Job: to pull the moving end of a cable chain along with a carriage. The carriage leans back 6 degrees; the chain lies level.

Datum: the upper of two M5 threads in the carriage's front face.

- The second M5 thread is 35 mm below, measured along the face.
- Four M5 cap screw heads, 8.5 mm across and 5 mm high, stand on the face beside the threads: 24 mm to either side of the datum, 12 and 44 mm below it. The part must pass between them.
- The chain's end is 56 mm wide. Its top is level and lies 73 mm below the datum. Two M6 screw holes in the middle of its width, 28 mm in front of the face, lie 18 mm apart along the travel, one on either side of the datum.
- The part must lie on top of the chain's end.
- Pull along the travel: up to 100 N, in both directions, 300 times a day or more.
- Fitters must reach all screws from the front or from above.
- One per machine, 100 a year.

Two faces at an odd angle are joined most simply by one folded strip. It is S235, 5 mm thick and 36 mm wide, laser-cut with its holes and bent once. Its width passes between the screw heads on the carriage with 1.75 mm to spare on each side. The bend leaves 96 degrees between the legs, so one lies flat on the leaning carriage and the other flat on the level chain.

The inner radius is 5 mm, one thickness. The chain's holes lie 26 mm from the corner, clear of the bend, and the leg runs 28 mm past them.

The 100 N pull acts about 26 mm in front of the upright leg and twists it: 3 x 2600 / (36 x 5²) = 8.7 MPa. It also bends the strip edgewise below the lower screw, where 36 mm of width leaves only 100 x 39 / (5 x 36² / 6) = 3.6 MPa. Both are low enough for constant reversal. The lower leg ends flush with the chain's front side, so it doesn't stick out.

The part in CadQuery (millimetres):

```python
"""Tow arm. Reaches from the carriage to the moving end of the cable chain.
It is drawn leaning with the carriage: x along the travel, y backward and square to the carriage's face, z up the face.
The brief's datum lies at (0, -85, -10)."""

import math
import cadquery as cq


def polar(radius, angle, centre=(0, 0)):
    return centre[0] + radius * math.cos(math.radians(angle)), centre[1] + radius * math.sin(math.radians(angle))


CLEARANCE = {5: 5.5, 6: 6.6}  # ISO 273
RAIL_TOP = 30
SHEET = 2  # thickness of the tray that the chain lies in
LEAN = 6
GLASS_LINE = 520
WALL = cq.Location((0, 0, GLASS_LINE)) * cq.Location((0, 0, 0), (1, 0, 0), -LEAN)


def wall_z(y, height):
    """The z, in the leaning frame WALL, of a point that has this y there and is so high above the floor."""
    return (height - GLASS_LINE + y * math.sin(math.radians(LEAN))) / math.cos(math.radians(LEAN))


BEAM_WIDTH = 80
BEAM_Y, BEAM_Z = -290, -145  # in the frame WALL
BEAM_PLACE = WALL * cq.Location((0, BEAM_Y, BEAM_Z))
BEAM_FACE = -BEAM_WIDTH / 2
CARRIAGE_THICKNESS = 15
CARRIAGE_Y = BEAM_FACE - RAIL_TOP
CARRIAGE_FRONT = CARRIAGE_Y - CARRIAGE_THICKNESS
TRAY_Y = (-463, -387)
TRAY_Z = 100
TRAY_MIDDLE = sum(TRAY_Y) / 2
DRAG_CHAIN_HEIGHT = 30
DRAG_RADIUS = 100
DRAG_Z = TRAY_Z + SHEET + DRAG_CHAIN_HEIGHT / 2
TOW, TOW_WIDTH = 5, 36

y, height = CARRIAGE_FRONT - TOW / 2, DRAG_Z + 2 * DRAG_RADIUS + DRAG_CHAIN_HEIGHT / 2 + TOW / 2 + 0.3
knee = (y, wall_z(BEAM_Y + y, height) - BEAM_Z)
tip = polar(-54, LEAN, knee)

# corners of the bend, on either side of the sheet's middle line
mitre = TOW / 2 * math.tan(math.radians((90 - LEAN) / 2))
outer = (y + TOW / 2, knee[1] - mitre)
inner = (y - TOW / 2, knee[1] + mitre)

arm = (
    cq.Workplane("YZ")
    .polyline([
        (y + TOW / 2, 5),
        outer,
        polar(TOW / 2, LEAN - 90, tip),
        polar(-TOW / 2, LEAN - 90, tip),
        inner,
        (y - TOW / 2, 5),
    ])
    .close()
    .extrude(TOW_WIDTH / 2, both=True)
)
arm = arm.edges(cq.selectors.NearestToPointSelector((0, *inner))).fillet(TOW)
arm = arm.edges(cq.selectors.NearestToPointSelector((0, *outer))).fillet(2 * TOW)

# screws into the carriage
arm = (
    arm.copyWorkplane(cq.Workplane("XZ", origin=(0, CARRIAGE_FRONT - TOW, 0)))
    .pushPoints([(0, -10), (0, -45)])
    .hole(CLEARANCE[5], TOW)
)

# screws into the end of the chain, which stays level
drag_place = BEAM_PLACE.inverse * cq.Location((0, TRAY_MIDDLE, height + TOW / 2))
arm = (
    arm.copyWorkplane(cq.Workplane(cq.Plane(drag_place)))
    .pushPoints([(-9, 0), (9, 0)])
    .hole(CLEARANCE[6], TOW)
)

result = arm
```
